The width of a stone clamp is set by turning a 16 mm threaded spindle with the 24 mm spanner that fits its M16 nuts. This part gives the spanner its hold, and it also keeps the arm unit from being pushed outward: a 10 mm plate bears against its inner face with 3.4 kN. The spindle passes that plate in an upright slot, 16.3 mm wide and 19.3 mm high, and ends 34 mm beyond the part's inner face. A housing roof lies 32 mm below the spindle's axis and reaches 45 mm out from the plate. Hirers use it outdoors with dirty tools. Make 300 a year.

Hexagon bar, 24 mm across flats, already has the shape the spanner needs, so the part is sawn from it and only drilled. The 16.2 mm bore goes right through and slips over the spindle for welding.

At 40 mm long it leaves ample room for a spanner clear of the plate. It also stands 6 mm past the spindle's end, a recess that takes the weld without spoiling the flats. Its corners turn 18 mm above the roof.

The inner face is the thrust collar. Around the slot about 240 mm² still bear, so 3.4 kN presses with 14 N/mm², and S355 needs no hardening. The sawn edges are tumbled, and the zinc is thin, as on the thread it shares a weldment with.

The model, in build123d:

```python
"""Width head."""

from build123d import *

FLATS = {6: 10, 8: 13, 10: 16, 12: 18, 16: 24}
FIT = 0.2  # play on the diameter where the spindle is set into the bore for welding
SPINDLE = 16
WIDTH_HEAD = 40
WAYS = {"+X": (1, 0, 0), "-X": (-1, 0, 0), "+Y": (0, 1, 0), "-Y": (0, -1, 0), "+Z": (0, 0, 1), "-Z": (0, 0, -1)}
ACROSS = {"+X": "+Y", "-X": "-Y", "+Y": "-X", "-Y": "+X", "+Z": "+X", "-Z": "+X"}


def at(x=0, y=0, z=0, axis="+Z", across=None):
    """A place whose own z runs along axis; on a level axis its own y points up."""
    return Location(Plane((x, y, z), x_dir=WAYS[across or ACROSS[axis]], z_dir=WAYS[axis]))


def hexagon(flats):
    with BuildSketch() as sketch:
        RegularPolygon(flats / 2, 6, major_radius=False)
    return sketch.sketch


def through(d, length, *places):
    """Cuts a hole that reaches half its length to either side of each place."""
    with Locations(*places):
        Cylinder(d / 2, length, mode=Mode.SUBTRACT)


with BuildPart() as part:
    extrude(hexagon(FLATS[16]), WIDTH_HEAD)
    through(SPINDLE + FIT, 2 * WIDTH_HEAD, at())

result = part.part
```
